An operator turns this screw between two fingers to bring a table to the exact arc second. It works through a steel wall 7.5 mm thick, threaded M6 x 0.5. From the wall's outer face, the unhardened steel pin that it pushes lies at 12 mm in mid-travel and has to move 2 mm each way. One turn is 20 arc seconds of rotation, or 5 of tilt.

The screw must stop by itself at both ends of travel and must not come out. A DIN 6799 clip for a 4 mm groove, 9 mm across and 0.7 mm thick, may be used inside the wall, where there is room. The push is up to 160 N. Coolant and wet hands are normal. Two per table, 60 a year.

Length does most of the work. At mid-travel the 14 mm shank leaves the knob 2 mm off the wall, and the clip, 2.5 mm behind the tip, also 2 mm off the inner face. Knob and clip are thus the two stops, and the clip keeps the screw in.

The knob is 18 mm across and 10 mm long. One arc second of rotation is 18 degrees of turn, about 2.8 mm at its rim, which fingers can judge.

Stainless 303 needs no plating, which would upset so fine a thread, and it turns cleanly. The screw is knurled, grooved, threaded and parted off in one run from the bar. 160 N is little for it: on the 4 mm groove it makes 13 MPa. The tip narrows to a 2 mm flat, so it meets the pin near the axis and turns easily. A relief groove under the knob lets the thread run out.

The part in CadQuery (millimetres):

```python
"""Fine screw. z = 0 is the knob's underside, 2 mm outside the wall's outer face at mid-travel; the tip points to -z."""

import cadquery as cq

EDGE = 0.5  # broken edges
LEAD_IN = 1
FINE_PITCH = 0.5
FINE_SCREW_L = 14
FINE_KNOB_D = 18
FINE_KNOB_L = 10
CLIP_GROOVE_D = 4
CLIP_T = 0.7
CLIP_Z = 2.5


def relief(d, pitch, z, way):
    """Corners of a thread's relief groove, from its shoulder at z; way is the direction of the thread."""
    root, width = round(d - 1.5 * pitch, 1), max(2 * pitch, 2)
    return [(root, z), (root, z + way * width), (d, z + way * (width + (d - root) / 2))]


back = CLIP_Z - FINE_SCREW_L
front = back - CLIP_T - 0.05

# corners of the half section: (diameter, z)
corners = [
    (0, -FINE_SCREW_L),
    (2, -FINE_SCREW_L),
    (6, EDGE - FINE_SCREW_L),
    (6, front),
    (CLIP_GROOVE_D, front),
    (CLIP_GROOVE_D, back),
    (6, back),
    *relief(6, FINE_PITCH, 0, -1)[::-1],
    (FINE_KNOB_D - 2 * LEAD_IN, 0),
    (FINE_KNOB_D, LEAD_IN),
    (FINE_KNOB_D, FINE_KNOB_L - LEAD_IN),
    (FINE_KNOB_D - 2 * LEAD_IN, FINE_KNOB_L),
    (0, FINE_KNOB_L),
]

# M6 x 0.5, with a knurled knob
screw = (
    cq.Workplane("XZ")
    .polyline([(d / 2, z) for d, z in corners])
    .close()
    .revolve(360, (0, 0, 0), (0, 1, 0))
)

result = screw
```
